- Job: toothed seat on each side of a handheld camera stabiliser's base, where a wrist rest is bolted on.
- Datum: the seat's axis and its back face.
- Behind it: a metal flange of 17.2 mm diameter in a wall opening of 17.5 mm, which must be covered. The flange has a 1/4-20 thread on the axis and four M2 threads at radius 6.7 mm, 90° apart.
- M2 pan heads are 4 mm across and 1.6 mm high; they must not stand proud.
- The wrist rest has eight teeth at 30° pitch, none in line with an M2 thread. They engage from radius 7.4 mm outward and need grooves 1.6 mm wide and 0.7 mm deep.
- Load: 60 N held 0.29 m from the hand, shared by two seats, gives about 9 N m round the axis.
- Dry use, handled often.
- 40,000 a year.

The part is small, toothed and needed 40,000 times a year, so I die-cast it in zinc with teeth and holes to size, then tumble and paint it. Nothing needs machining.

The disc is 21.5 mm across, which covers the 17.5 mm opening by 2 mm all round. It is 2.4 mm thick: 0.8 mm under each screw head and 1.6 mm for the head itself, so the heads end flush.

Grooves stand at 30° pitch except at the four screws, which leaves eight. The grooves' inner corners are rounded by 0.7 mm, so each straight flank runs from radius 8.1 to 10.6 mm: about 2.5 mm long and 0.7 mm deep. With 9 N m at a radius of 9.3 mm, the eight share 970 N, or 121 N each, about 69 MPa on the flank.

The middle hole is 6.6 mm, so the 1/4-20 screw passes through and clamps the wrist rest and seat against the flange behind. All recesses widen toward the front and leave the die in one pull.

The part in CadQuery (millimetres):

```python
"""Rosette. Toothed seat for the wrist rest, round a 1/4-20 thread in the flange behind it; four screws hold it."""

import cadquery as cq

CORE_DRAFT = 2
ROSETTE_D = 21.5
ROSETTE_T = 2.4
ROSETTE_TEETH = 12
ROSETTE_SCREW_R = 6.7


def spaced(count):
    return [360 * k / count for k in range(count)]


ROSETTE_SEAT = 0.8
TOOTH_FROM = 7.4
TOOTH_GAP = 1.6
TOOTH_DEPTH = 0.7

seat = cq.Workplane("XY").circle(ROSETTE_D / 2).extrude(ROSETTE_T, taper=4)

grooves = [a for a in spaced(ROSETTE_TEETH) if a % 90]
profile = cq.Sketch().rect(13 - TOOTH_FROM, TOOTH_GAP).vertices().fillet(0.7).reset()
groove = (
    cq.Workplane(cq.Plane(origin=((TOOTH_FROM + 13) / 2, 0, ROSETTE_T), xDir=(1, 0, 0), normal=(0, 0, -1)))
    .placeSketch(profile)
    .extrude(TOOTH_DEPTH, taper=10)
)
for a in grooves:
    seat = seat.cut(groove.rotate((0, 0, 0), (0, 0, 1), a))

screw_heads = (
    cq.Workplane("XY", origin=(0, 0, ROSETTE_SEAT))
    .polarArray(ROSETTE_SCREW_R, 0, 360, 4)
    .circle(4.1 / 2)
    .extrude(ROSETTE_T - ROSETTE_SEAT, taper=-CORE_DRAFT)
)
screw_holes = (
    cq.Workplane("XY")
    .polarArray(ROSETTE_SCREW_R, 0, 360, 4)
    .circle(2.2 / 2)
    .extrude(ROSETTE_T, taper=-CORE_DRAFT)
)
bore = cq.Workplane("XY").circle(6.6 / 2).extrude(ROSETTE_T, taper=-CORE_DRAFT)

result = seat.cut(screw_heads).cut(screw_holes).cut(bore)
```
